Two horizontal beams of a wall printer are bolted to the front of three posts, and a carriage runs along them. At each crossing a piece is needed between post and beam.

- Post face: 60 mm wide, upright. Beam face: 60 mm high, with its edges rounded to 2 mm.
- Two M6 screws pass through from the post, at 15 mm left and 15 mm below the middle of the crossing, and at 15 mm right and 15 mm above.
- The beam is 30 mm deep. Guide blocks 34 mm wide run centred on top of it and must pass the post with at least 2 mm to spare.
- The joint carries up to 400 N downward, by friction.
- 1,200 a year.

The blocks overhang the beam by (34 - 30) / 2 = 2 mm at the back. A spacer 5 mm thick therefore leaves 3 mm between block and post. Without it the lower beam's blocks would run into the post.

The piece is only clamped, so a flat plate does the job: 6061-T6, cut by laser with both 6.6 mm holes in the same cut, then tumbled and anodised. No drilling is needed, which suits the most numerous plate in the machine.

It is 60 mm wide, like the post, and 56 mm high, so that it bears on the flat of the beam between the rounded edges. The wide contact keeps the beam from rocking on its two diagonal screws. The corners have a 3 mm radius.

The model, in build123d:

```python
"""Rail spacer."""

from build123d import *

CLEARANCE = {3: 3.4, 4: 4.5, 5: 5.5, 6: 6.6, 8: 9}


def pair(half, middle=0):
    return (middle - half, middle + half)


PROFILE_W = 60
PROFILE_R = 2
SLOT_X = pair(15)
SPACER_T = 5  # lets the guide blocks pass the posts
CORNER_R = 3

with BuildPart() as spacer:
    with BuildSketch():
        RectangleRounded(PROFILE_W, PROFILE_W - 2 * PROFILE_R, CORNER_R)
        with Locations(*zip(SLOT_X, SLOT_X)):
            Circle(CLEARANCE[6] / 2, mode=Mode.SUBTRACT)
    extrude(amount=SPACER_T)

result = spacer.part
```
